Two ingredient bins and their tipping unit ride to and fro on top of a machine. Design the tray that carries them. Datum: the middle of the slide table's top; "ahead" is toward the operator.

- Slide table: 60 mm wide, 100 long, M4 holes at ±20 across and ±35 along. Its top is 35 mm above the machine's top, over which the tray travels 215 mm.
- Bins stand 32 and 247 mm ahead, with feet 131 mm wide and 145 long.
- The tipping unit's housing begins 83.5 mm to the inner side; its base is welded to the tray's lower inner edge, 30 mm below the datum.
- A clip-on safety strip, 153 mm long, grips a 2 mm edge at the front.
- Underneath: slide, rolling cable, and a junction box (two M4 screws 24 mm apart along, 59 mm inward, 90 ahead). A lead passes the inner side 100 mm ahead and 11.5 below the datum, in a grommet for a 12 mm hole.
- Moving load about 12 kg. Splashes. 400 a year.

The tray reaches far ahead of a short table and has a slide and a cable to hide, so it is an upturned pan: a flat top with skirts on both sides and at the front, open at the rear. One blank of 2 mm 304 makes it by laser and press brake, and the front skirt is then just right for the safety strip.

It is 158 mm wide and 431 long, from 366 mm ahead to 65 behind, which leaves room in front of the first bin for a stop. The inner side clears the housing by over 4 mm. The skirts are 32 mm deep and end 5 mm above the machine's top.

They also make it stiff. The section modulus is about 1,180 mm³; if all 118 N hung on the front edge, 316 mm beyond the table, the stress would be 32 MPa. Holes for the table, junction box and lead are cut in the flat. The outer skirt has none: nothing is fastened to it, and a hole there would only let splashes in.

The part in CadQuery (millimetres):

```python
"""Right tray. x points outward, y to the rear and z up; the datum, the middle of the slide table's top, is at (0, 575, -8.5)."""

import cadquery as cq

WALL = 2
TIPPER_Y = 366
TIPPER_L = 250
TIPPER_LOW = -38.5
TRAY_Y, TRAY_OUT, TRAY_IN, TRAY_TOP = (209, 640), 196, 38, -6.5
TABLE_Y = 575
TABLE_SCREWS = [(x, y) for x in (-20, 20) for y in (-35, 35)]
LEAD_Y = -16
LEAD_DROP = -20
LOOP_HOLE = 12
LOOP_X = 58
JUNCTION, JUNCTION_SCREWS = (26, 40, 18), [(0, -12), (0, 12)]


def block(x0, x1, y0, y1, z0, z1):
    return cq.Workplane("XY", origin=(x0, y0, z0)).box(x1 - x0, y1 - y0, z1 - z0, centered=False)


def lead_y():
    """Where a tipper's lead passes the tray's inner skirt."""
    return TIPPER_Y + TIPPER_L / 2 + LEAD_Y


def junction():
    """The middle of the junction box under a tray, on its upper face."""
    return LOOP_X - (TRAY_IN + TRAY_OUT) / 2, lead_y() + JUNCTION[1] / 4


def tray():  # x from its middle, y from the machine's door faces, heights from the bins' tipping axis
    half, (front, rear) = (TRAY_OUT - TRAY_IN) / 2, TRAY_Y

    # top with both side skirts
    sides = (
        block(-half, half, front + 2 * WALL, rear, TIPPER_LOW, TRAY_TOP)
        .edges("|Y and >Z").fillet(2 * WALL)
        .cut(
            block(WALL - half, half - WALL, front + 2 * WALL, rear, TIPPER_LOW, TRAY_TOP - WALL)
            .edges("|Y and >Z").fillet(WALL)
        )
    )

    # top with the front skirt
    apron = (
        block(2 * WALL - half, half - 2 * WALL, front, rear, TIPPER_LOW, TRAY_TOP)
        .edges("|X and >Z and <Y").fillet(2 * WALL)
        .cut(
            block(2 * WALL - half, half - 2 * WALL, front + WALL, rear, TIPPER_LOW, TRAY_TOP - WALL)
            .edges("|X and >Z and <Y").fillet(WALL)
        )
    )
    body = sides.union(apron)

    # skirts run on to the front corners
    for x in (-half, half - WALL):
        body = body.union(block(x, x + WALL, front + 0.2, front + 2 * WALL, TIPPER_LOW, TRAY_TOP - 3 * WALL))
    for x in (WALL + 0.2 - half, half - 2 * WALL):
        body = body.union(block(x, x + WALL - 0.2, front, front + WALL, TIPPER_LOW, TRAY_TOP - 3 * WALL))

    # screw holes for the slide table and the junction box
    jx, jy = junction()
    screws = [(x, TABLE_Y + y) for x, y in TABLE_SCREWS] + [(jx + x, jy + y) for x, y in JUNCTION_SCREWS]
    body = body.cut(
        cq.Workplane("XY", origin=(0, 0, TRAY_TOP)).pushPoints(screws).circle(4.5 / 2).extrude(-WALL)
    )

    # lead hole in the inner skirt
    return body.cut(
        cq.Workplane("YZ", origin=(-half, lead_y(), LEAD_DROP)).circle(LOOP_HOLE / 2).extrude(2 * WALL)
    )


result = tray()
```
